The foot holds a robot arm on its pedestal; the arm carries 20 kg and weighs about 250 kg itself. We need 3,000 a year. Datum: vertical turning axis, floor z 0, back +y.

- Pedestal, 400 square: four M16 on a 290 square.
- Reducer above: fixed spigot 186, face z 246, nine M12 from below at radius 74, in threes 18° apart round 30°, 150° and 270°. It takes grease at y 70.9. Turning parts start at z 252.
- Cable guard tube, 60 across: its 92 mm flange bolts up against z 222, four M5 on 78 from 45°.
- Connector plate: plane y 178, 196 wide, z 34 to 212, eight M5 round its edge, opening 164 × 146.
- Stop pin, 20 mm, at y −137: stands 20 above z 250 and takes 18 kN sideways.
- Setting pin, 8 mm: radius 134, at 128°.

An emergency stop tilts it with 6,600 N·m; base torque peaks at 2,450.

Tilt, a sideways blow and cable access from below all suit a hollow iron casting. Ductile iron is sand-cast over one core, with walls about 15 mm thick, then milled on sole, top and back.

The body is a cone trimmed to a square, so the load runs from the reducer's ring out to the corners. Tilt along a diagonal is worst: the anchor screw there sees about 6,600/0.41 = 16 kN. Only the corners need thickness there: raised pads are faced to 26 mm, and the plate between them is 21.

The roof is 24 mm thick between the reducer's face and the guard tube's. The top is milled at z 250, 2 mm under the turning parts.

The stop pin sits 60 mm deep in its own boss. With 18 kN at its tip, the hole's mouth sees 18,000/(20×60) × (1 + 6×50/60) = 90 MPa. A drilled way leads grease from a plug at the back to the reducer, with an O-ring groove round its mouth.

CAD program (CadQuery, mm):

```python
"""Foot."""

import math
import cadquery as cq

FRONT = -90  # the way the foot faces: the middle of J1's travel
CENTRE = (0, 0)
DRAFT = math.tan(math.radians(1.2))
STOCK = 3  # on cast faces that are machined
WIDE = 0.1  # more play in a large pilot that centres no gear
LEAD_IN = 0.5
CORD, CORD_GROOVE = 2, (2.7, 1.6)  # O-rings, squeezed by a fifth


def polar(radius, angles):
    return [(radius * math.cos(math.radians(a)), radius * math.sin(math.radians(a))) for a in angles]


def circle_of(count, diameter, start=0):
    return polar(diameter / 2, [start + 360 * k / count for k in range(count)])


def level(z):
    return cq.Workplane("XY", origin=(0, 0, z))


def outline(z, sides, radius, inset=0):
    """A rectangle (x0, x1, y0, y1) with round corners, moved inward by inset."""
    x0, x1, y0, y1 = sides
    x0, x1, y0, y1 = x0 + inset, x1 - inset, y0 + inset, y1 - inset
    r = max(radius - inset, 0.5)
    k = r * (1 - math.sqrt(0.5))
    return (
        level(z)
        .moveTo(x0 + r, y0)
        .lineTo(x1 - r, y0)
        .threePointArc((x1 - k, y0 + k), (x1, y0 + r))
        .lineTo(x1, y1 - r)
        .threePointArc((x1 - k, y1 - k), (x1 - r, y1))
        .lineTo(x0 + r, y1)
        .threePointArc((x0 + k, y1 - k), (x0, y1 - r))
        .lineTo(x0, y0 + r)
        .threePointArc((x0 + k, y0 + k), (x0 + r, y0))
        .close()
        .val()
    )


def drafted(sides, radius, parting, *stations, inset=0):
    """Lofts an outline with draft away from the parting. A station is a place, or (place, further inset) at a bevelled edge."""
    rows = [s if isinstance(s, tuple) else (s, 0) for s in stations]
    wires = [outline(z, sides, radius, inset + more + abs(z - parting) * DRAFT) for z, more in rows]
    return cq.Workplane(obj=cq.Solid.makeLoft(wires, True))


def turned(section, centre=CENTRE):
    """Revolves a half section of corners (diameter, place along the axis, radius)."""
    points = [(d / 2, z) for d, z, *_ in section]
    profile = cq.Sketch().polygon([*points, points[0]])
    for d, z, *radii in section:
        for radius in radii:
            profile = profile.vertices(cq.selectors.NearestToPointSelector((d / 2, z, 0))).fillet(radius)
    return cq.Workplane("XZ", origin=(*centre, 0)).placeSketch(profile).revolve(360, (0, 0), (0, 1))


def boss(point, diameter, root, top, taper=0.1):
    """A round cast boss that widens toward its root."""
    return turned([(0, root), (diameter + 2 * taper * abs(top - root), root), (diameter, top, 1.5), (0, top)], point)


def drilled(face, points, d, depth):
    """Holes along the normal of a workplane, or against it if the depth is negative, with the drill's point."""
    tip = depth + math.copysign(0.18 * d, depth)
    tool = turned([(0, 0), (d, 0), (d, depth), (0, tip)]).val()
    return face.pushPoints(points).eachpoint(lambda loc: tool.moved(loc), True)


def tapped(face, points, d, pitch, depth):
    """Threaded holes along the normal of a workplane, drilled two pitches deeper."""
    core, deep = d - pitch, depth + 2 * pitch
    tool = turned([(0, 0), (d, 0), (d, depth), (core, depth), (core, deep), (0, deep + 0.18 * core)]).val()
    return face.pushPoints(points).eachpoint(lambda loc: tool.moved(loc), True)


FOOT_HALF, FOOT_PLATE, FOOT_TOP, FOOT_BOLTS = 171.5, 28, 250, 290
FOOT_RIM, FOOT_PAD = 21, (66, 168.5)  # the plate between its corner pads, and how far these reach
FOOT_CONE = (358, 288)  # across, at the floor and at the top
PANEL_Y, PANEL_HALF = 178, 100  # the face for the connector plate
STOP_RADIUS, STOP_PIN, STOP_PIN_SUNK = 137, (20, 80), 60
STOP_PIN_AT = (0, -STOP_RADIUS)
SQUARE = (-FOOT_HALF, FOOT_HALF, -FOOT_HALF, FOOT_HALF)


def foot_body():
    body = turned([(0, -STOCK), (FOOT_CONE[0], -STOCK), (FOOT_CONE[1], FOOT_TOP - 3, 10), (256, FOOT_TOP - 2),
                   (250, FOOT_TOP + STOCK), (0, FOOT_TOP + STOCK)])
    body = body.intersect(drafted(SQUARE, 22, -STOCK, -STOCK, FOOT_TOP + 10, inset=5))
    body = body.union(drafted(SQUARE, 22, -STOCK, -STOCK, FOOT_RIM - 2, (FOOT_RIM, 2)))
    pad = drafted((*FOOT_PAD, *FOOT_PAD), 19, -STOCK, FOOT_RIM - 4, FOOT_PLATE - 2, (FOOT_PLATE, 1.5))
    for angle in (0, 90, 180, 270):  # raised pads under the anchor screws
        body = body.union(pad.rotate((0, 0, 0), (0, 0, 1), angle))
    body = body.union(drafted((-PANEL_HALF - 5, PANEL_HALF + 5, 40, PANEL_Y + 5.9), 12, -STOCK, -STOCK, 218, (224, 6)))
    return body.union(boss(STOP_PIN_AT, 35, 140, FOOT_TOP + STOCK - 0.5, 0.03))


MODULE, CENTRE_SUN, J1_CRANK = 1.75, 48, 33  # the gears of the J1 reducer, in teeth
J1_CARRIER = 186
CARRIER_SCREWS = polar(74, [middle + a for middle in (30, 150, 270) for a in (-18, 0, 18)])
J1_SEAT = 246
J1_ROOF = 222
TUBE_SCREWS = circle_of(4, 78, 45)

FOOT_WALL = 15
PANEL_SCREWS = [(x, z) for x in (-90, 0, 90) for z in (42, 123, 204) if (x, z) != (0, 123)]
ANCHORS, ANCHOR_SEAT = circle_of(4, FOOT_BOLTS * 2 ** 0.5, 45), FOOT_PLATE - 2
ZERO_RADIUS, ZERO_ANGLE = 134, 218  # at J1's zero an 8 mm setting pin drops through the deck into the foot
GREASE_WAY = (0, MODULE * (CENTRE_SUN + J1_CRANK) / 2)  # under the J1 reducer
GREASE_CORD, FOOT_PLUG, FOOT_PLUG_FACE = 12, (0, 237), 141


def foot_core():
    core = turned([(0, -10), (FOOT_CONE[0] - 2 * FOOT_WALL, -10), (FOOT_CONE[1] - 2 * FOOT_WALL + 3, 230, 16), (200, 230),
                   (176, J1_ROOF - STOCK), (54, J1_ROOF - STOCK), (54, 260), (0, 260)])
    core = core.intersect(drafted(SQUARE, 22, -STOCK, -10, 270, inset=5 + FOOT_WALL))
    core = core.union(drafted((-92, 92, 60, PANEL_Y - 15), 8, -10, -10, 211))
    window = (
        cq.Workplane("XZ", origin=(0, PANEL_Y + 12, 0))
        .center(0, 123)
        .rect(164, 146)
        .extrude(PANEL_Y + 12 - 100)
        .edges("|Y")
        .fillet(10)
    )
    return core.union(window).cut(boss(STOP_PIN_AT, 37, 240, FOOT_TOP - STOP_PIN_SUNK - 14, 0.05))


panel = cq.Workplane("XZ", origin=(0, PANEL_Y, 0))
plug = cq.Workplane("XZ", origin=(0, FOOT_PLUG_FACE, 0))
pilot = J1_CARRIER + WIDE

cuts = [
    # dowel and fixture holes
    drilled(level(FOOT_PLATE), [(-159, 114), (159, 114), (159, -114), (-159, -114)], 8, -FOOT_PLATE - STOCK),
    # sole
    level(0).rect(410, 410).extrude(-STOCK),
    # seat of the carrier screws
    level(J1_ROOF - STOCK).circle(172 / 2).extrude(STOCK),
    # guard tube screws
    tapped(level(J1_ROOF), TUBE_SCREWS, 5, 0.8, 11),
    # top
    level(FOOT_TOP).rect(340, 340).extrude(STOCK),
    # carrier pilot
    turned([(0, J1_SEAT), (pilot, J1_SEAT), (pilot, FOOT_TOP - LEAD_IN), (pilot + 2 * LEAD_IN, FOOT_TOP), (0, FOOT_TOP)]),
    # guard tube hole
    level(J1_SEAT).circle(61 / 2).extrude(J1_ROOF - 1 - J1_SEAT),
    # carrier screws
    drilled(level(J1_SEAT), CARRIER_SCREWS, 13.5, J1_ROOF - J1_SEAT),
    # anchor seats
    level(ANCHOR_SEAT).pushPoints(ANCHORS).circle(33 / 2).extrude(FOOT_PLATE + 1 - ANCHOR_SEAT),
    # anchor holes
    drilled(level(0), ANCHORS, 18, FOOT_PLATE),
    # stop pin
    drilled(level(FOOT_TOP), [STOP_PIN_AT], STOP_PIN[0] - 0.02, -STOP_PIN_SUNK - 1),
    # J1 zero hole
    drilled(level(FOOT_TOP), polar(ZERO_RADIUS, [ZERO_ANGLE + FRONT]), 8, -14),
    # grease way
    drilled(level(J1_SEAT), [GREASE_WAY], 8, FOOT_PLUG[1] - 3.5 - J1_SEAT),
    # its O-ring groove
    level(J1_SEAT)
    .center(*GREASE_WAY)
    .circle((GREASE_CORD + CORD + CORD_GROOVE[0]) / 2)
    .circle((GREASE_CORD + CORD - CORD_GROOVE[0]) / 2)
    .extrude(-CORD_GROOVE[1]),
    # panel face
    panel.center(0, 120).rect(300, 300).extrude(-6),
    # panel screws
    tapped(panel, PANEL_SCREWS, 5, 0.8, 10),
    # J1 grease inlet: a spot-faced M10x1 hole for a plug, and its passage
    plug.center(*FOOT_PLUG).circle(16 / 2).extrude(-8),
    tapped(plug, [FOOT_PLUG], 10, 1, 12),
    drilled(plug.workplane(offset=12, origin=(0, FOOT_PLUG_FACE, 0)), [FOOT_PLUG], 6, FOOT_PLUG_FACE - 12 - GREASE_WAY[1]),
]

part = foot_body().cut(foot_core())
for tool in cuts:
    part = part.cut(tool, clean=False)

result = part
```
